Stub axle for a sewer crawler's rear wheel, turned by a chain sprocket. Stations run outward from the crawler's centre plane, in mm.

- Bearings 15 x 28 x 7 at 35 to 42 and 51.5 to 58.5. The hull wall is closed at 34.2.
- Sprocket at 42 to 50.5, with a hexagon bore 16 across flats; it goes on from the inner end.
- Lip seal for a 15 mm shaft at 59 to 63, then a V-ring. The outer bearing has to pass over this stretch.
- Wheel hub: bore 12, at 69 to 98, with a keyway for a 4 x 4 x 25 key. A washer with a 5.3 mm hole bears on its end; one hand tool must free the wheel.
- Torque up to 16 N m. Wheel load up to 103 N at station 89.5, and as much sideways at the tyre's 100 mm radius when it scrubs.
- Gritty sewage outside the seal.
- Yearly need: 400.

Sewage reaches the outer end, so the axle is 316 stainless, turned from cold-drawn bar and ground on its bearing seats. 316 is soft under a seal lip in grit, so the track is hard-chromed. It is ground to 14.88 mm and plated 0.04 mm thick, which ends at 14.96 mm, and the 15 mm bearing still slips over it.

A milled hexagon of 15.94 mm drives the sprocket. The 19 mm collar left beyond it is the sprocket's stop and the outer bearing's shoulder.

The wheel seat is 11.98 mm with a keyseat 2.5 mm deep and an M5 thread in the end. At 16 N m, the 9.5 mm round left inside the keyseat sees 16,000 / 168 = 95 MPa of shear. Wheel load and scrub bend it with 103 x 0.119 = 12.3 N m, or 146 MPa. Together that is √(146² + 3 x 95²) = 220 MPa. Annealed 316 yields at about 205 MPa, so the bar must be cold-drawn, with a proof stress of at least 350 MPa. The seat stops 0.5 mm short of the hub's end, so the washer clamps the hub against the shoulder.

The model, in FreeCAD:

```python
"""Rear axle."""

import math
import FreeCAD as App
import Part
from FreeCAD import Vector

TUB_X = 42
TRACK_UNDER = 0.12
KEY_DEPTHS = {3: (1.8, 1.4), 4: (2.5, 1.8), 5: (3, 2.3)}  # DIN 6885: in the shaft and in the hub
AXLE_BEARING = (15, 28, 7)
INNER_BEARING = 35
OUTER_BEARING = 51.5
HUB_X = 69
AXLE_END = 97.5
SPROCKET_W = 8.5
HUB_KEY = (4, 25, 83)
HUB_SEAT, SPROCKET_HEX, WHEEL_SCREW = 12, 16, 5
PITCH = {2: 0.4, 2.5: 0.45, 3: 0.5, 4: 0.7, 5: 0.8, 6: 1}


def polar(radius, angle):
    return radius * math.cos(math.radians(angle)), radius * math.sin(math.radians(angle))


def up(z):
    return Vector(0, 0, z)


def chamfered(points):
    """Corner points; a third figure breaks that corner by so much."""
    out = []
    for k, (u, v, *size) in enumerate(points):
        for other in (points[k - 1], points[(k + 1) % len(points)]) if size else ():
            share = size[0] / math.dist((u, v), other[:2])
            out.append((u + (other[0] - u) * share, v + (other[1] - v) * share))
        out += [] if size else [(u, v)]
    return out


def polygon(points):
    return Part.Face(Part.makePolygon(points + points[:1]))


def half_section(*points):
    """Half the section of a round piece, from (diameter, z) or (diameter, z, chamfer)."""
    corners = chamfered([(d / 2, *rest) for d, *rest in points])
    return polygon([Vector(x, 0, z) for x, z in corners])


def turned(*points):
    return half_section(*points).revolve(Vector(0, 0, 0), Vector(0, 0, 1), 360)


def racetrack(x, low, high, radius):
    """The outline round two circles."""
    a = [Vector(x, radius, low), Vector(x, 0, low - radius), Vector(x, -radius, low)]
    b = [Vector(x, -radius, high), Vector(x, 0, high + radius), Vector(x, radius, high)]
    return Part.Face(Part.Wire([
        Part.Arc(*a).toShape(),
        Part.LineSegment(a[2], b[0]).toShape(),
        Part.Arc(*b).toShape(),
        Part.LineSegment(b[2], a[0]).toShape(),
    ]))


def hole(place, *steps):
    """A round hole, from (diameter, depth) steps."""
    return turned((0, -steps[0][1]), *[(d, -depth) for d, depth in steps]).translated(place)


def plain(d, depth, start=0):
    return (d, start), (d, start + depth)


def drilled(d, depth, start=0):
    return *plain(d, depth, start), (0, start + depth + 0.3 * d)


def tapped(d, depth, start=0):
    """A blind thread, with two pitches of core hole under it."""
    return *plain(d, depth, start), *drilled(d - PITCH[d], 2 * PITCH[d], start + depth)


def keyseat(key, shaft_d):
    """A DIN 6885 keyseat on the +x side of a shaft."""
    width, length, station = key
    reach = (length - width) / 2
    outline = racetrack(shaft_d / 2 - KEY_DEPTHS[width][0], station - reach, station + reach, width / 2)
    return outline.extrude(Vector(width, 0, 0))


d, track, seat_end = AXLE_BEARING[0] + 0.008, AXLE_BEARING[0] - TRACK_UNDER, OUTER_BEARING + AXLE_BEARING[2]
shaft = turned((0, INNER_BEARING), (d, INNER_BEARING, 0.3), (d, TUB_X), (19, TUB_X), (19, OUTER_BEARING), (d, OUTER_BEARING), (d, seat_end), (track, seat_end),
               (track, HUB_X, 0.5), (HUB_SEAT - 0.02, HUB_X), (HUB_SEAT - 0.02, AXLE_END, 0.5), (0, AXLE_END))

hex_radius = (SPROCKET_HEX - 0.06) / 2 / math.cos(math.radians(30))
hexagon = polygon([Vector(*polar(hex_radius, 60 * k), TUB_X) for k in range(6)])
around_hex = Part.makeCylinder(10, SPROCKET_W, up(TUB_X)).cut(hexagon.extrude(up(SPROCKET_W)))
shaft = shaft.cut(around_hex)

shaft = shaft.cut(hole(up(AXLE_END), *tapped(WHEEL_SCREW, 12)))
shaft = shaft.cut(keyseat(HUB_KEY, HUB_SEAT))

result = shaft
Part.show(result)
```
